The valve box needs a cover that comes off with a screwdriver-sized key while the box stays on the base. Make one a year.

The tray beneath is 220 mm long (x) and 260 mm deep (y). Its front and rear walls stand 49.5 mm above the floor, and its two ends are open. The floor is 2 mm thick and its underside is 1 mm above the base.

Four posts, tapped M4, end 50 mm above the floor at x -68 and 98, y ±115 mm from the tray's centre.

Three silencers discharge inside, so air must get out. A circuit board, 72 x 46 mm, is centred at x 54, y -16, and the crew should see its lamps with the cover on. No load beyond a hand. Heated hall, painted to match the base.

The tray already has a front and a rear, so the lid supplies the top and both ends: one sheet bent to a U, turned a quarter from the tray's. I use 2 mm DC01, laser-cut and bent twice.

Between the legs it is 223 mm wide, 1.5 mm clear of the tray at each end, and its 260 mm depth is flush with the tray's walls. The legs reach 51 mm below the inner face. They overlap the edge of the floor and end 1 mm above its underside, so they never touch the base.

The posts alone set the height, and the width between the legs sees to that. The bends are 2 mm in radius inside, and the tray's walls have square top corners, 0.5 mm under the top. With only 0.5 mm at each end (221 mm), these corners would lie 2.12 mm from the bend's centre, foul the bends by 0.12 mm and hold the lid about 0.2 mm off its posts. At 223 mm (227 mm outside) they lie 1.58 mm from it, which leaves 0.4 mm at the bends.

Four 4.5 mm holes take M4 screws into the posts. Over the board are 21 holes of 5 mm in three rows, 8 mm apart. They show the lamps and give the exhaust about 410 mm² of outlet.

CAD program (build123d, mm):

```python
"""Valve lid. Drawn lying on its back."""

from build123d import *

BOX_L = 220
BOX_W = 260
BOX_H = 50
BOX_T = 2
POSTS = [(x, y) for x in (-68, 98) for y in (-115, 115)]
BOARD_AT = (54, -16)
LOUVRE, LOUVRE_PITCH, LOUVRE_HOLE = (7, 3), 8, 5  # over the board: shows its lamps and lets the exhaust air out
UP = (Align.CENTER, Align.CENTER, Align.MIN)


def aim(at, way, x_dir=None):
    """A place at a point, with its z along a direction."""
    return Location(Plane(at, x_dir=x_dir, z_dir=way))


def drill(at, way, d, depth, pointed=False):
    """What a drill takes out, from a point along a direction."""
    with BuildPart(mode=Mode.PRIVATE) as hole:
        with Locations(aim(at, way)):
            Cylinder(d / 2, depth, align=UP)
            if pointed:
                with Locations((0, 0, depth)):
                    Cone(d / 2, 0, 0.3 * d, align=UP)
    return hole.part


def outline(*points):
    """A closed face through points (u, v); a third number rounds that corner."""
    with BuildSketch(mode=Mode.PRIVATE) as sketch:
        with BuildLine():
            Polyline([p[:2] for p in points], close=True)
        make_face()
        for p in points:
            if len(p) > 2:
                fillet(sketch.vertices().sort_by_distance((*p[:2], 0))[0], p[2])
    return sketch.sketch


def prism(sketch, plane, length):
    """A sketch drawn out equally to both sides of a plane."""
    with BuildPart(mode=Mode.PRIVATE) as part:
        with BuildSketch(plane):
            add(sketch)
        extrude(amount=length / 2, both=True)
    return part.part


CLEARANCE = {4: 4.5, 5: 5.5, 6: 6.6, 8: 9}
BEND_R = BOX_T


def channel(wide, legs, length, plane):
    """Sheet bent to a U, its floor's inner face at v = 0 and its legs toward +v."""
    w, r = wide / 2, BEND_R
    return prism(outline((-w, legs), (-w, -BOX_T, r + BOX_T), (w, -BOX_T, r + BOX_T), (w, legs), (w - BOX_T, legs), (w - BOX_T, 0, r), (BOX_T - w, 0, r), (BOX_T - w, legs)), plane, length)


LID_SHEET = (BOX_L + 2 * BOX_T + 3, BOX_H + 1, BOX_W)  # wide enough that its bends clear the square corners of the tray's walls
LOUVRE_AT = [(BOARD_AT[0] + LOUVRE_PITCH * (i - LOUVRE[0] // 2), BOARD_AT[1] + LOUVRE_PITCH * (j - LOUVRE[1] // 2)) for i in range(LOUVRE[0]) for j in range(LOUVRE[1])]
LID_HOLES = [((x, -y), d) for (x, y), d in [*((at, CLEARANCE[4]) for at in POSTS), *((at, LOUVRE_HOLE) for at in LOUVRE_AT)]]

with BuildPart() as lid:
    add(channel(*LID_SHEET, Plane.XZ))
    for at, d in LID_HOLES:
        add(drill((*at, 0), (0, 0, -1), d, BOX_T), mode=Mode.SUBTRACT)

result = lid.part
```
